We need 24,000 screws a year to hold die-cast end caps on an aluminium air-cylinder barrel, four to a cap. The head seats on the cap 16 mm from the joint face, in a corner recess whose walls stand 4.75 mm from the screw's axis, with a 0.6 mm radius at their foot. The cap's end face is 3.5 mm beyond that seat. The hole through the cap is 5.5 mm. The barrel is tapped M4, with 11 mm of full thread from the joint face and a hole 14 mm deep. The air pushes the cap off a 20 mm bore with up to 1.9 MPa. Customers also fasten flat foot brackets to these screws, each with an M3 screw into the head. Tightening torque is 2.5 N m.

Each screw carries 314 mm² x 1.9 MPa / 4 = 149 N, or 17 MPa in an M4 thread. Tightening gives about 2.5 / (0.2 x 0.004) = 3,100 N, so the joint stays shut.

At this number the screw is cold headed from 23MnB4, thread rolled, hardened to class 8.8 and zinc plated. It is 25 mm long, which puts 9 mm into the aluminium, over twice the thread's diameter.

The M3 thread for the brackets is 6 mm deep and runs 2.2 mm below the head. A 4 mm shank would leave only 0.5 mm of wall there, so the first 8 mm are 5.2 mm thick, which leaves 1.1 mm and still passes the 5.5 mm hole.

The hexagon is 6 mm across flats on an 8 mm flange. An 8.6 mm flange would clear the recess's walls but not the radius at their foot. The flat seat ends 4.75 - 0.6 = 4.15 mm from the axis, and that flange would reach 4.3 mm, or 4.45 mm with the screw to one side of its hole. Its edge would ride on the radius and could tilt the head. The 8 mm flange reaches 4 + 0.15 = 4.15 mm at worst, and stays on the flat. It presses on 26.5 mm² of the cap with 3,100 N, or 117 MPa, and die-cast aluminium yields at about 160 MPa. The head is 3.8 mm high, so it stands 0.3 mm proud and a flat bracket bears on steel.

The part in FreeCAD (millimetres):

```python
"""Cap screw. Z = 0 is the seat under its head, 16 mm outside the joint face; +Z points out of the cap."""

import math
import FreeCAD as App
import Part
from FreeCAD import Vector

CORE = {2: 1.6, 2.5: 2.05, 3: 2.5, 4: 3.3, 5: 4.2}  # tap drills
BOLT_M = 4
BOLT_L, BOLT_AF, BOLT_HEAD_H, FLANGE_D, FLANGE_T = 25, 6, 3.8, 8, 0.8  # the flange keeps off the radius round its seat
SHOULDER_D = 5.2
SHOULDER_L = 8
SHOULDER_CONE = 1.2
SOCKET_M, SOCKET_THREAD, SOCKET_DRILL = 3, 6, 7.5


def drill(d, depth):
    """A drilled hole with its 118 degree point, down from the origin."""
    point = d / 2 / math.tan(math.radians(59))
    hole = Part.makeCylinder(d / 2, depth, Vector(0, 0, -depth))
    return hole.fuse(Part.makeCone(0, d / 2, point, Vector(0, 0, -depth - point)))


def countersink(d):
    return Part.makeCone(0, d / 2, d / 2, Vector(0, 0, -d / 2))


def tap(m, thread, depth):
    """A coarse tapped hole with a chamfered mouth, down from the origin."""
    thread_hole = Part.makeCylinder(m / 2, thread, Vector(0, 0, -thread))
    return drill(CORE[m], depth).multiFuse([thread_hole, countersink(m + 0.4)])


def turn(points):
    """A solid turned about Z from a closed outline of (radius, z) points."""
    outline = Part.makePolygon([Vector(r, 0, z) for r, z in points + points[:1]])
    solid = Part.Face(outline).revolve(Vector(0, 0, 0), Vector(0, 0, 1), 360)
    if solid.Volume < 0:
        solid.reverse()
    return solid


corner = BOLT_AF / 2 / math.cos(math.radians(30))
hexagon = Part.makePolygon([
    Vector(corner * math.cos(math.radians(60 * i)), corner * math.sin(math.radians(60 * i)), FLANGE_T)
    for i in (0, 1, 2, 3, 4, 5, 0)
])
head = Part.Face(hexagon).extrude(Vector(0, 0, BOLT_HEAD_H - FLANGE_T))

# chamfer of the hexagon's corners
head = head.cut(turn([
    (BOLT_AF / 2 - 0.1, BOLT_HEAD_H), (corner + 0.1, BOLT_HEAD_H), (corner + 0.1, BOLT_HEAD_H - 0.4),
]))

shank = turn([
    (0, FLANGE_T), (FLANGE_D / 2 - 0.2, FLANGE_T), (FLANGE_D / 2, FLANGE_T - 0.2), (FLANGE_D / 2, 0),
    (SHOULDER_D / 2, 0), (SHOULDER_D / 2, -SHOULDER_L), (BOLT_M / 2, -SHOULDER_L - SHOULDER_CONE),
    (BOLT_M / 2, 0.5 - BOLT_L), (BOLT_M / 2 - 0.5, -BOLT_L), (0, -BOLT_L),
])
screw = head.fuse(shank).removeSplitter()

socket = tap(SOCKET_M, SOCKET_THREAD, SOCKET_DRILL).translated(Vector(0, 0, BOLT_HEAD_H))
screw = screw.cut(socket).removeSplitter()

result = screw
Part.show(result)
```
